- Lies under six screw heads that fasten a thin-walled gear cup to a robot's output shaft.
- Datum: the inner face of the cup's boss, on the axis.
- Boss: 23 mm outside, 11 mm bore, 3 mm thick, with six 3.4 mm holes on a 17 mm circle.
- M3 × 8 screws, heads 5.5 mm across, into threads 4.5 mm deep in the shaft behind the boss.
- The motor's end turns 9.5 mm above the datum.
- Torque: 9 N m peak, both ways, carried by friction.
- Sealed, greased space; 100 needed each year.

Friction has to carry 9/0.0085 = 1,060 N at the screw circle. At a coefficient of 0.15 that takes about 1.2 kN from each screw. Put straight onto the boss, this force would sit in six small rings round the holes; a common steel ring spreads it between them.

Its outline follows the boss, 23 mm outside and 11 mm inside, so the whole face is covered and the cup's thin floor is left alone. The holes keep 1.3 mm of metal on either side.

Thickness is a bargain with the screws. At 1.5 mm, an M3 × 8 still enters the shaft by 8 − 3 − 1.5 = 3.5 mm and doesn't bottom in its thread. The piece is flat, so it is laser-cut from stainless 304 sheet and tumbled to take off the burr, which would otherwise hold it off the boss.

The model, in build123d:

```python
"""Clamp ring. Spreads the screws' force over the flexspline's boss"""

import math
from build123d import *

CLEAR = {3: 3.4, 4: 4.5, 5: 5.5, 6: 6.6, 8: 9}  # ISO 273
WAVE_SCREWS = 6
CUP_BOSS_D = 23
CUP_BORE = 11
CUP_PCD = 17
CLAMP_RING_T = 1.5


def sin(angle):
    return math.sin(math.radians(angle))


def cos(angle):
    return math.cos(math.radians(angle))


def turned(x, y, angle):
    return (x * cos(angle) - y * sin(angle), x * sin(angle) + y * cos(angle))


def on_circle(diameter, count, start=0):
    return [turned(diameter / 2, 0, start + 360 * k / count) for k in range(count)]


CUP_HOLES = on_circle(CUP_PCD, WAVE_SCREWS)

with BuildPart() as ring:
    with BuildSketch():
        Circle(CUP_BOSS_D / 2)
        Circle(CUP_BORE / 2, mode=Mode.SUBTRACT)
        with Locations(*CUP_HOLES):
            Circle(CLEAR[3] / 2, mode=Mode.SUBTRACT)
    extrude(amount=CLAMP_RING_T)

result = ring.part
```
